This column of a vehicle lift guides a carriage and takes its tipping load to the floor. Datum: carriage axis at floor level; x toward the vehicle, y across, z up, in mm.
- Carriage: 130 square tube, travel 1,700. Guide blocks fill x -22.5 to 47.5, |y| 73 to 133.5. Latch steps behind reach x -98.
- Floor plate top z 20; crossmember cap z 3,634; M12 bolts along x at y ±100, z 3,529.
- Two gussets welded behind the back and to the floor plate: 10 thick, centred at y ±55, z 20 to 440, 45 deep at the foot.
- Through the back: 20 thick latch, z 1,680 to 1,772; pulley 70 × 15.6 at y -34, z 1,775, centred at x -128; hand access to oil joints around z 106.
- M6 screws in the back (y, z): ±40 at 1,489 and 1,891; 47 at 1,100, 2,200 and 2,950; 0 and 40 at 560; -46 at 2,200 and 2,950. M16 cord gland at -50, 1,455.
- 37 kN·m toward the vehicle without yielding.
- 400 a year.

The guide blocks need a track on each side, open at the front for the carriage. A stepped channel gives both: wings 280 mm wide hold the blocks, and a narrower back, 170 mm wide, closes round the latch steps with 6 mm to spare. The lips leave a 144 mm opening, 7 mm clear of the tube on each side. Inside, the blocks have 1.5 mm of play fore and aft at each face and 0.5 mm sideways.

At 400 a year roll tooling does not pay, so the column is laser cut from 6 mm S355 and folded on a press brake, with one inside radius of 10 mm at every bend. The weakest plain stretch is at the latch and pulley openings, where the modulus is about 150 cm³: 37 kN·m gives about 250 MPa.

The pulley slot is 19 mm wide, 1.7 mm clear on each side. The hand hole is 92 × 140 mm with rounded corners. It weakens the foot, which needs gussets beside it.

The model, in FreeCAD:

```python
"""Power column. Its z starts on top of the floor plate, 20 mm above the brief's datum."""

import FreeCAD as App
import Part
from FreeCAD import Vector

HEIGHT = 3640
CLEAR = {6: 6.6, 8: 9, 10: 11, 12: 13.5, 16: 17.5}
BASE_T = 20
COLUMN_T = 6
COLUMN_R = 10
BACK, STEP, FRONT, BACK_W, WING_W, OPENING = -110, -30, 55, 170, 280, 144
CAP_T = 6
TOP = HEIGHT - CAP_T
HAND_HOLE, HAND_HOLE_Z = (92, 140), 106  # between the gussets; a spanner reaches the lower oil joints through it
END_BOLT = (100, 105)
DOG_Z = 1700
DOG_UNDER = -20
CABLE_Y = 34
CHEEK_GAP = 22
AXLE_Z = 75
DOG_SLOT, PULLEY_SLOT = 74, (19, 64)
COVER_Z = 1690
COVER_SCREWS = (402, 80)
LINE_Y = 30
BLOCK_Z = 535
BLOCK_SCREWS = (0, 40)
BLOCK_SCREW_Z = 25
CLAMP_SCREW = 17
CLAMP_Z = (1100, 2200, 2950)
CORD_AT = (-50, 1455)
CORD_HOLE = 16
CORD_Y = -60
CORD_SCREW = 14
CORD_Z = CLAMP_Z[1:]


def column_outline():
    half = [(FRONT, WING_W / 2), (STEP, WING_W / 2), (STEP, BACK_W / 2), (BACK, BACK_W / 2)]
    return [(x, -y) for x, y in half] + half[::-1]


def upright_edges(shape, outer):
    """The upright edges on the column's back and sides, or else those in its inner corners."""
    edges = []
    for edge in shape.Edges:
        point = edge.Vertexes[0].Point
        outside = point.x < BACK + 1 or abs(point.y) > WING_W / 2 - 1
        if edge.BoundBox.ZLength > 1 and outside == outer:
            edges.append(edge)
    return edges


def back_slot(y, z, width, height, radius=0):
    slot = Part.makeBox(COLUMN_T, width, height, Vector(BACK, y - width / 2, z - height / 2 - BASE_T))
    if radius:
        slot = slot.makeFillet(radius, [e for e in slot.Edges if e.BoundBox.XLength > COLUMN_T / 2])
    return slot


def back_hole(y, z, diameter):
    return Part.makeCylinder(diameter / 2, COLUMN_T, Vector(BACK, y, z - BASE_T), Vector(1, 0, 0))


def column_openings(hand):
    """The solids that cut the latch, pulley and hand openings in the column's back."""
    dog = back_slot(0, DOG_Z + (DOG_SLOT + DOG_UNDER - 1) / 2, CHEEK_GAP, DOG_SLOT - DOG_UNDER + 1)
    pulley = back_slot(-hand * CABLE_Y, DOG_Z + hand * AXLE_Z, *PULLEY_SLOT, radius=1)
    hand_hole = back_slot(0, HAND_HOLE_Z, *HAND_HOLE, radius=12)
    return dog, pulley, hand_hole


COVER_HOLES = [(y * COVER_SCREWS[1] / 2, COVER_Z + z * COVER_SCREWS[0] / 2) for y in (-1, 1) for z in (-1, 1)]
BLOCK_HOLES = [(y, BLOCK_Z + BLOCK_SCREW_Z) for y in BLOCK_SCREWS]


def column_taps(hand):
    return COVER_HOLES + [(hand * (LINE_Y + CLAMP_SCREW), z) for z in CLAMP_Z] + (BLOCK_HOLES + [(CORD_Y + CORD_SCREW, z) for z in CORD_Z]) * (hand > 0)


hand = 1

# bent sheet: COLUMN_R inside every bend
points = [Vector(x, y, 0) for x, y in column_outline()]
part = Part.Face(Part.makePolygon(points + points[:1])).extrude(Vector(0, 0, TOP - BASE_T))
part = part.makeFillet(COLUMN_R, upright_edges(part, outer=False))
part = part.makeFillet(COLUMN_R + COLUMN_T, upright_edges(part, outer=True))
ends = [face for face in part.Faces if face.BoundBox.ZLength < 1]
part = part.makeThickness(ends, -COLUMN_T, 1e-3)

# open front
part = part.cut(
    Part.makeBox(COLUMN_T, OPENING, 2 * HEIGHT, Vector(FRONT - COLUMN_T, -OPENING / 2, -HEIGHT))
)

for opening in column_openings(hand):
    part = part.cut(opening)

for y, z in column_taps(hand):
    part = part.cut(back_hole(y, z, 6))
if hand > 0:
    part = part.cut(back_hole(*CORD_AT, CORD_HOLE))

for side in (1, -1):
    part = part.cut(
        Part.makeCylinder(
            CLEAR[12] / 2,
            COLUMN_T,
            Vector(FRONT, side * END_BOLT[0], TOP - BASE_T - END_BOLT[1]),
            Vector(-1, 0, 0),
        )
    )

result = part
Part.show(result)
```
